Sample vials stand in this part, which passes their heat down to a cold core inside an insulated box. Its underside is the datum.

- Vials: 12.4 mm across, 48 mm high, about 4 g full. Caps are up to 13.5 mm across, with the lower edge 36 mm above the foot. Holes must stay at least 12.7 mm clear, down to -80 °C.
- At least 24 vials, each picked out with gloved fingers.
- The core below has a flat top, 100 x 91 mm.
- The surrounding cavity is 122 x 106 mm with R11 corners, and its rim is at 43 mm.
- Finger scoops in the middle of both long walls are 25 mm wide, reach 9 mm into the wall and have their floor at 24 mm. The loaded part is lifted out there.
- The lid's ceiling is at 64 mm; tubes 60 mm tall must fit under it.
- Up to 4 W flows down, with vials within 0.5 °C of each other.
- At most 1 kg empty.
- Wiped with 70% ethanol; 2,000 a year.

Even temperature calls for solid metal, and the 1 kg limit rules out copper. In 6061-T6 the block weighs 0.83 kg, and 4 W drops only about 0.1 K over its height.

An 18 mm pitch leaves 4.5 mm between caps. The cavity then has room for 6 x 5 wells in a block of 119 x 101 mm, with 1.5 and 2.5 mm of play a side. Wells of 12.8 mm keep 12.74 after anodising and cooling. They are 35 mm deep, so a vial stands on the floor with its cap 1 mm clear. With 3 mm below them, the block is 38 mm high.

The finger groove starts at 24 mm, level with the scoop floors. It is 6 mm wide and 3.5 mm deep, with 2 mm chamfers that open its mouth to 10 mm. The outer wells keep 4.6 mm of metal beside it.

The block is milled and drilled from sawn plate in two set-ups, then anodised black. The underside carries the heat, so it is flat up to its 1 mm edge chamfer.

The part in CadQuery (millimetres):

```python
"""Tube block."""

import cadquery as cq

BLOCK_L, BLOCK_W, BLOCK_H, BLOCK_R = 119, 101, 38, 10
BLOCK_EDGE_R, BLOCK_CHAMFER = 1.5, 1
GROOVE_Z, GROOVE_W, GROOVE_DEPTH, GROOVE_CHAMFER = 24, 6, 3.5, 2
COLUMNS, ROWS, PITCH = 6, 5, 18
WELL_D, WELL_LEAD = 12.8, 0.5
WELL_DEPTH = 35  # to a flat floor

outline = cq.Sketch().rect(BLOCK_L, BLOCK_W).vertices().fillet(BLOCK_R).reset()
core = (
    cq.Sketch()
    .rect(BLOCK_L - 2 * GROOVE_DEPTH, BLOCK_W - 2 * GROOVE_DEPTH)
    .vertices()
    .fillet(BLOCK_R - GROOVE_DEPTH)
    .reset()
)

block = cq.Workplane("XY").placeSketch(outline).extrude(BLOCK_H)

# Finger groove all round
groove_plane = cq.Workplane("XY", origin=(0, 0, GROOVE_Z))
groove = (
    groove_plane.placeSketch(outline)
    .extrude(GROOVE_W, combine=False)
    .cut(groove_plane.placeSketch(core).extrude(GROOVE_W, combine=False))
)
block = block.cut(groove)
block = (
    block.faces("|Z")
    .faces(">Z[1] or >Z[2]")
    .map(lambda flank: flank.outerWire())
    .edges()
    .chamfer(GROOVE_CHAMFER)
)
block = block.faces("<Z").edges().chamfer(BLOCK_CHAMFER)
block = block.faces(">Z").edges().fillet(BLOCK_EDGE_R)

result = (
    block.faces(">Z")
    .workplane(origin=(0, 0, BLOCK_H))
    .rarray(PITCH, PITCH, COLUMNS, ROWS)
    .cskHole(WELL_D, WELL_D + 2 * WELL_LEAD, 90, depth=WELL_DEPTH)
)
```
